The toy stands on this one wheel, on a table, a cup's rim or a stretched cord 1 to 3 mm thick. It carries 1.8 N and is driven at about 45 rpm. When a child grips it, a clutch lets up to 70 N mm through.

Measure s along the axle from the cord's line, to the right. The axle is a fixed 2 mm steel pin. Housing bosses face the hub at s -4.75 and s 5.5; the left one is 4.4 mm across, and the housing's wall round it lies at s -5. The drive is a 13-tooth pinion, module 0.4, 20°, shifted out by 0.3, 15 mm from the axle and spanning s 3.45 to 5.7. Next to it a larger gear turns beyond s 5.55 and comes within 7.9 mm of the axle. The table is 15 mm under the axle. 100,000 a year, and it is in plain sight.

Wheel and gear are one piece, so no joint has to carry the 70 N mm. The 15 mm centre distance asks for 62 teeth. They stand on the right flank up to s 5.2, clear of the larger gear, and see 70 / 12.4 = 5.6 N at most. Acetal suits the teeth and runs on the greased pin in a 2.08 mm bore; its grip on a slope is the price.

The rim is 30 mm across and 6 mm wide. Its groove is 2.8 mm deep, 1 mm wide at the floor and 4.6 mm at the mouth: a thin cord lies on the floor, and a 3 mm one wedges between the flanks. Two slides form it.

Both sides are dished to a thin web with six ribbed spokes and windows, which saves material and lessens sink. At the foot of the teeth the rim is still about 2.5 mm thick, twice the 1.2 mm web that feeds it, so some sink must be expected there. The hub runs from s -4.5 to 5.45 and has 0.3 mm of end play. Three pin gates feed pads round the hub, outside the face that rubs. With the hub against the left boss, the pads are 0.25 mm from the housing's wall, so the gates' stubs must stay under 0.2 mm.

CAD program (FreeCAD, mm):

```python
"""Wheel."""

import FreeCAD as App
import Part
from FreeCAD import Vector
from math import acos, asin, cos, degrees, pi, radians, sin, tan

WALL = 1.2
DRAFT = 1
RUN = 0.08
LEAD_IN = 0.3
RIB = 1
MODULE, PRESSURE, SHIFT, BACKLASH = 0.4, 20, 0.3, 0.05
WHEEL_TEETH = 62
RIGHT_PLAY = 0.05
AXLE_D = 2
WHEEL_D, WHEEL_HALF, GROOVE_R, GROOVE_FLAT, FLANGE_LAND = 30, 3, 12.2, 1, 0.7
WHEEL_GEAR_TOP, RIM_R, DISH_R, WHEEL_HUB_D = 5.2, 10.8, 13, 4.6
SPOKES, SPOKE_W, SPOKE_RIB_H, WINDOW_IN, WINDOW_OUT = 6, 3.4, 3.6, 4.6, 9.6
EJECTOR_R, WHEEL_PAD_D = 10.1, 1.8
GATE_PAD_R, WHEEL_LEFT = 2.9, -4.5
FORK_RIGHT = 5.5
Z = Vector(0, 0, 1)


def polar(radius, angle, z=0):
    return Vector(radius * cos(radians(angle)), radius * sin(radians(angle)), z)


def pitch_r(teeth):
    return MODULE * teeth / 2


def boss(d, start, end, draft=DRAFT, x=0, angle=0):
    """Round boss or cored hole along z, d across at start and drafted toward end.

    It stands at x on the x axis, then turns by angle about z, and its seam with it.
    """
    height = abs(end - start)
    far = d / 2 - height * tan(radians(draft))
    low, high = (d / 2, far) if end > start else (far, d / 2)
    cone = Part.makeCone(low, high, height, Vector(x, 0, min(start, end)))
    return cone.rotated(Vector(), Z, angle)


def turned(points):
    """A (radius, z) outline revolved about z."""
    corners = [Vector(r, 0, z) for r, z in points]
    section = Part.Face(Part.makePolygon(corners + corners[:1]))
    return section.revolve(Vector(), Z, 360)


def involute(angle):
    return tan(angle) - angle


def half_tooth(teeth, shift, radius):
    """Half the angle that an involute tooth takes at this radius, in radians."""
    base = pitch_r(teeth) * cos(radians(PRESSURE))
    thick = MODULE * (pi / 2 + 2 * shift * tan(radians(PRESSURE))) - BACKLASH
    return thick / (2 * pitch_r(teeth)) + involute(radians(PRESSURE)) - involute(acos(min(base / radius, 1)))


def spur(teeth, start, end):
    """Involute spur teeth along z, one of them on +x. Pinions are shifted out and topped, wheels shifted in."""
    shift, addendum = (SHIFT, 0.9) if teeth < 17 else (-SHIFT, 1)
    tip, root = pitch_r(teeth) + MODULE * (shift + addendum), pitch_r(teeth) + MODULE * (shift - 1.25) + 0.01
    radii = root, pitch_r(teeth), tip
    halves = [degrees(half_tooth(teeth, shift, r)) for r in radii]
    step = 360 / teeth
    edges = []
    for k in range(teeth):
        rise, fall = ([polar(r, k * step + side * a, start) for r, a in zip(radii, halves)] for side in (-1, 1))
        following = polar(root, (k + 1) * step - halves[0], start)
        edges += [
            Part.Arc(*rise).toShape(),
            Part.LineSegment(rise[2], fall[2]).toShape(),
            Part.Arc(*fall[::-1]).toShape(),
            Part.Arc(fall[0], polar(root, (k + 0.5) * step, start), following).toShape(),
        ]
    return Part.Face(Part.Wire(edges)).extrude(Vector(0, 0, end - start))


outer, web = WHEEL_D / 2, WALL / 2
hub_top = FORK_RIGHT - RIGHT_PLAY
spoke_angles = [90 + 360 * k / SPOKES for k in range(SPOKES)]

# Rim with the groove for the cord
flank = [(GROOVE_R, GROOVE_FLAT / 2), (outer, WHEEL_HALF - FLANGE_LAND), (outer, WHEEL_HALF), (0, WHEEL_HALF)]
wheel = turned([(r, -z) for r, z in flank[::-1]] + flank)
wheel = wheel.fuse(spur(WHEEL_TEETH, WHEEL_HALF, WHEEL_GEAR_TOP)).removeSplitter()

# Dished on both sides, with ribbed spokes
wheel = wheel.cut(boss(2 * RIM_R, WHEEL_GEAR_TOP, web, draft=3))
wheel = wheel.cut(boss(2 * DISH_R, -WHEEL_HALF, -web, draft=45))

rib_in = RIM_R / 2 + 0.8 - (RIM_R - 1.4) / 2
rib_out = rib_in + RIM_R - 1.4
inset = SPOKE_RIB_H * tan(radians(DRAFT))
# The wedge narrows along y, so it is stood up along z
rib = Part.makeWedge(
    rib_in, web, -RIB / 2, -RIB / 2 + inset, rib_in + inset,
    rib_out, web + SPOKE_RIB_H, RIB / 2, RIB / 2 - inset, rib_out - inset,
).rotated(Vector(), Vector(1, 0, 0), 90)

added = [rib.rotated(Vector(), Z, a) for a in spoke_angles]
added += [boss(WHEEL_PAD_D, web, web + SPOKE_RIB_H + 0.2, x=EJECTOR_R, angle=a) for a in spoke_angles]
added.append(boss(WHEEL_HUB_D, web, hub_top))
added.append(boss(WHEEL_HUB_D, -web, WHEEL_LEFT, angle=90))
# for the gates, outside the thrust face
added += [boss(WHEEL_PAD_D, -web, WHEEL_LEFT, x=-GATE_PAD_R, angle=270 + 120 * k) for k in range(3)]
wheel = wheel.multiFuse(added).removeSplitter()

# Windows between the spokes
a_in, a_out = (180 / SPOKES - degrees(asin(SPOKE_W / 2 / r)) for r in (WINDOW_IN, WINDOW_OUT))
inner = [polar(WINDOW_IN, a, -web) for a in (a_in, 0, -a_in)]
outside = [polar(WINDOW_OUT, a, -web) for a in (-a_out, 0, a_out)]
outline = Part.Wire([
    Part.Arc(*inner).toShape(),
    Part.LineSegment(inner[2], outside[0]).toShape(),
    Part.Arc(*outside).toShape(),
    Part.LineSegment(outside[2], inner[0]).toShape(),
])
window = Part.Face(outline).extrude(Vector(0, 0, 2 * web))
window = window.makeFillet(0.4, [e for e in window.Edges if e.BoundBox.ZLength > web])
for k in range(SPOKES):
    wheel = wheel.cut(window.rotated(Vector(), Z, 360 * k / SPOKES))

# Straight hole for the axle, with a lead-in at the mouth
bore = AXLE_D + RUN
wheel = wheel.cut(Part.makeCylinder(bore / 2, hub_top - WHEEL_LEFT, Vector(0, 0, WHEEL_LEFT)))
wheel = wheel.cut(boss(bore + 2 * LEAD_IN, hub_top, hub_top - LEAD_IN, draft=45))

result = wheel
Part.show(result)
```
